- Stands at the rear of a robot's fixed base and carries two cable boxes, the earth points and the rear edges of a sheet cover.
- Datum: the robot's vertical axis and the foot's underside; x forward, y left.
- It stands on a ledge 38 mm high, outside radius 200; inside that the foot is 3 mm higher. Beyond y ±95 the ledge is as cast, 1 mm lower. M16 threads at x −201, y ±86.
- The boxes sit on its outer face, at x −246.6, centred at heights 133 and 306. Each is held by M6 screws at (±58, −42) and (±30, +45) from its centre. Cables pass through a 92 x 54 opening centred 42 below.
- Cover screws: M6 at y ±91.9, heights 125, 200 and 275.
- A stop block slides over the top edge, at height 403, covering y ±98; edge and face keep it upright.
- Five M6 earth studs, one at y 0, height 195.
- Ribs stand at y ±126. Cables fill the space behind.
- 400 a year.

Everything here hangs on one upright face above a ledge, so one bent sheet does the job: 10 mm S235, laser cut and folded 90 degrees at a 16 mm inner radius.

The thickness gives each M6 screw at least 6 mm of thread in the sheet itself. Nuts behind it would sit among the cables. It also gives the stop block a solid edge to slide on. At 208 mm wide, the panel reaches 6 mm past the block's travel on each side and stays clear of the ribs.

The two windows are 88 mm wide, and 42 and 50 mm high, with 3 mm corners. The foot has two 17.5 mm holes for the M16 screws. Its end is notched 18 mm deep in the middle, because a straight edge would ride up on the higher part of the foot.

The holes are drilled after bending, so the fold's scatter doesn't shift their heights. Four of the earth threads stand in a row between the boxes.

CAD program (build123d, mm):

```python
"""Connector panel.

The origin is the outer face's top corner on the robot's right: x -246.6, y -104, height 403 from the robot's datum.
Here x runs down the panel, y to the robot's left and z forward.
"""

from math import cos, radians, sin
from typing import NamedTuple
from build123d import *

X, Y, Z = Vector(1, 0, 0), Vector(0, 1, 0), Vector(0, 0, 1)
PITCH = {3: 0.5, 4: 0.7, 5: 0.8, 6: 1, 8: 1.25, 10: 1.5, 12: 1.75, 16: 2, 20: 2.5}  # ISO 261 coarse
CLEAR = {3: 3.4, 4: 4.5, 5: 5.5, 6: 6.6, 8: 9, 10: 11, 12: 13.5, 16: 17.5, 20: 22}  # ISO 273 medium


def facing(origin, normal, across=None):
    """The plane through origin that looks along normal."""
    return Plane(origin, x_dir=across or (X if abs(normal.X) < 1e-6 else Y), z_dir=normal)


def grid(xs, ys):
    return tuple((x, y) for x in xs for y in ys)


def spun(outline, on=Plane.XY, blend=0):
    """The solid that a closed outline of (radius, z) sweeps about the plane's normal; blend rounds its corners."""
    with BuildPart() as solid:
        with BuildSketch(Plane.XZ) as section:
            Polygon(*outline, align=None)
            if blend:
                fillet([v for v in section.vertices() if v.X > 1e-6], blend)
        revolve(axis=Axis.Z)
    return on * solid.part.solid()


class Holes(NamedTuple):
    """Holes into a face. kind: drill, ream, tap (blind) or nut (tapped through). head: a counterbore's diameter and depth. fine: a fine thread's pitch.
    runout: how many pitches the drill goes past the thread."""
    on: Plane
    at: tuple
    d: float
    depth: float
    kind: str = "drill"
    head: tuple = ()
    fine: float = 0
    runout: float = 3

    @property
    def pitch(self):
        return self.fine or PITCH[self.d]

    @property
    def pilot(self):
        """Diameter and depth of the hole that is drilled first."""
        if self.kind in ("tap", "nut"):
            return self.d - self.pitch, self.depth + self.runout * self.pitch
        return (self.d - 0.3, self.depth + 1.5) if self.kind == "ream" else (self.d, self.depth)

    def places(self, lift=0):
        return [self.on.location * Pos(x, y, lift) for x, y in self.at]

    def solids(self):
        sizes = [*([self.head] if self.head else []), (self.d, self.depth), *([self.pilot] if self.kind in ("tap", "ream") else [])]
        outline, top = [(0, 0)], 0
        for d, depth in sizes:
            outline += [(d / 2, top), (d / 2, -depth)]
            top = -depth
        hole = spun([*outline, (0, top)] if self.depth else [(0, 0), (self.d / 2, 0), (0, -0.3 * self.d)])
        return [place * hole for place in self.places()]


class Spot(NamedTuple):
    """Round or ring-shaped machined faces: what stands on them, up to high, is cut away."""
    on: Plane
    d: float
    high: float
    inner: float = 0
    at: tuple = ((0, 0),)

    def solids(self):
        cut = spun([(self.inner / 2, 0), (self.d / 2, 0), (self.d / 2, self.high), (self.inner / 2, self.high)])
        return [self.on.location * Pos(x, y) * cut for x, y in self.at]


class Strip(NamedTuple):
    """Sheet that is bent about y. run: flat lengths and (angle, inner radius) in turn; a negative angle folds down. Holes (s, y, d) and cuts lie in the flat."""
    t: float
    width: float
    run: tuple
    holes: tuple = ()
    cuts: tuple = ()

    def stages(self):
        """For each flat or bend: where it begins in the flat, its length there, its place, its angle and inner radius."""
        s, place = 0, Location()
        for part in self.run:
            angle, radius = part if isinstance(part, tuple) else (0, 0)
            length = radians(abs(angle)) * (radius + self.k(radius) * self.t) if angle else part
            yield s, length, place, angle, radius
            s, place = s + length, place * self.advance(length, angle, radius)

    def k(self, radius):
        return 0.38 if radius <= self.t else 0.43 if radius <= 3 * self.t else 0.5

    def centre(self, angle, radius):
        """How far the axis of a bend lies above the underside."""
        return radius + self.t if angle >= 0 else -radius

    def advance(self, length, angle, radius):
        lift = self.centre(angle, radius)
        return Pos(0, 0, lift) * Rot(0, -angle, 0) * Pos(0, 0, -lift) if radius else Pos(length, 0, 0)

    @property
    def length(self):
        return sum(stage[1] for stage in self.stages())

    def at(self, s):
        """The place on the outer face, that far along the flat."""
        start, length, place, angle, radius = [stage for stage in self.stages() if stage[0] <= max(s, 0)][-1]
        return place * self.advance(s - start, angle * (s - start) / length, radius)

    def drilled(self, s, ys, d, kind="drill"):
        """Holes that are drilled after bending."""
        return Holes(Plane(self.at(s) * Rot(0, 180, 0)), grid([0], ys), d, self.t + 0.5, kind)


def box_points(x, y, length, width):
    return tuple((x + u * length / 2, y + v * width / 2) for u, v in ((-1, -1), (1, -1), (1, 1), (-1, 1)))


def machine(*features):
    """Cuts the features from the part that is being built."""
    add([solid for feature in features for solid in feature.solids()], mode=Mode.SUBTRACT, clean=False)


COVER_R, COVER_T, COVER_Z, COVER_TOP = 270, 1.5, 38, 476
COVER_TAB, COVER_KINK, COVER_LAND = 24, 24, 3  # the flat tab at each half's rear end, its angle, and the land before the roll
PANEL_T, PANEL_WIDTH, PANEL_TOP = 10, 208, 403
PANEL_X = -COVER_T - (COVER_R - 2 * COVER_T) * cos(radians(COVER_KINK)) - COVER_LAND * sin(radians(COVER_KINK))  # its outer face, under the cover's tabs
COVER_LEDGE = Spot(facing((0, 0, COVER_Z), Z), 2 * COVER_R + 5, 4, inner=400)
PANEL_FOOT_HOLES = Holes(COVER_LEDGE.on, grid([-201], [-86, 86]), 16, 33, "nut")
COVER_H = COVER_TOP - COVER_Z
COVER_BLANK = Strip(COVER_T, COVER_H, (COVER_TAB, (COVER_KINK, COVER_T), COVER_LAND, (180 - COVER_KINK, COVER_R - COVER_T)))
COVER_GAP = -2 * COVER_BLANK.at(COVER_BLANK.length).position.X
COVER_SCREW_IN, COVER_SCREW_ZS = 10, (125, 200, 275)
BOX_FLOOR = 6
BOX_ZS = (133, 306)
BOX_WINDOW = (0, -42, 92, 54)
BOX_MOUNT_HOLES = Holes(Plane.XY.offset(BOX_FLOOR), (*grid([-58, 58], [-42]), *grid([-30, 30], [45])), CLEAR[6], BOX_FLOOR)
EARTH_Y = 62
PANEL_FOOT = 36
PANEL_BEND_R = 16
PANEL_BLANK = Strip(PANEL_T, PANEL_WIDTH, (PANEL_TOP - COVER_Z - PANEL_T - PANEL_BEND_R, (90, PANEL_BEND_R), PANEL_FOOT))  # from its top edge down
PANEL_NOTCH = tuple((PANEL_BLANK.length + s, PANEL_WIDTH / 2 + y) for s, y in ((-18, -30), (6, -102), (16, -102), (16, 102), (6, 102), (-18, 30)))  # clears the higher part of the base's foot, inside radius 200
PANEL_WINDOWS = [box_points(PANEL_TOP - z - BOX_WINDOW[1] - rise, PANEL_WIDTH / 2, height, 88) for z, rise, height in zip(BOX_ZS, (5, -2), (42, 50))]
PANEL = PANEL_BLANK._replace(cuts=(*PANEL_WINDOWS, PANEL_NOTCH))
PANEL_EARTH_HOLES = PANEL.drilled(PANEL_TOP - sum(BOX_ZS) / 2, [PANEL_WIDTH / 2 + y for y in (12, 32, 52, 72)], 6, "nut")  # a stud for each bond
PANEL_HOLES = [PANEL_EARTH_HOLES, *(PANEL.drilled(PANEL_TOP - z, [PANEL_WIDTH / 2 + side * (COVER_GAP / 2 + COVER_SCREW_IN) for side in (-1, 1)], 6, "nut") for z in COVER_SCREW_ZS),
               *(PANEL.drilled(PANEL_TOP - z - y, [PANEL_WIDTH / 2 + x], 6, "nut") for z in BOX_ZS for x, y in BOX_MOUNT_HOLES.at),
               PANEL.drilled(PANEL_TOP - BOX_ZS[0] - EARTH_Y, [PANEL_WIDTH / 2], 6, "nut"),
               *(PANEL.drilled(PANEL.length - PANEL_FOOT + x - PANEL_X - PANEL_T - PANEL_BEND_R, [PANEL_WIDTH / 2 + y], CLEAR[16]) for x, y in PANEL_FOOT_HOLES.at)]
CUT_R = 3  # in the corners of windows and notches


def openings(strip):
    """The faces of its cuts."""
    with BuildSketch() as flat:
        for points in strip.cuts:
            Polygon(*points, align=None)
        if strip.cuts:
            fillet(flat.vertices(), CUT_R)
    return flat.faces() if strip.cuts else []


def bent(strip, *features):
    faces = openings(strip)
    with BuildPart() as sheet:
        for _, length, place, angle, radius in strip.stages():
            with BuildSketch(Plane(place * Plane.YZ.location)):
                Rectangle(strip.width, strip.t, align=Align.MIN)
            if angle:
                revolve(axis=Axis((0, 0, strip.centre(angle, radius)), -Y if angle > 0 else Y).located(place), revolution_arc=abs(angle))
            else:
                extrude(amount=length)
        for s, y, d in strip.holes:
            with Locations(strip.at(s) * Pos(0, y)):
                Cylinder(d / 2, 4 * strip.t, mode=Mode.SUBTRACT)
        for face in faces:
            box = face.bounding_box()
            s, deep = (box.max.X, box.max.X / 2) if box.min.X < 0 else (face.center().X, 2 * strip.t)  # a notch at the start runs on through the bends
            extrude(strip.at(s) * Pos(-s, 0) * face, amount=deep, both=True, mode=Mode.SUBTRACT)
        if features:
            machine(*features)
    return sheet.part


result = bent(PANEL, *PANEL_HOLES)
```
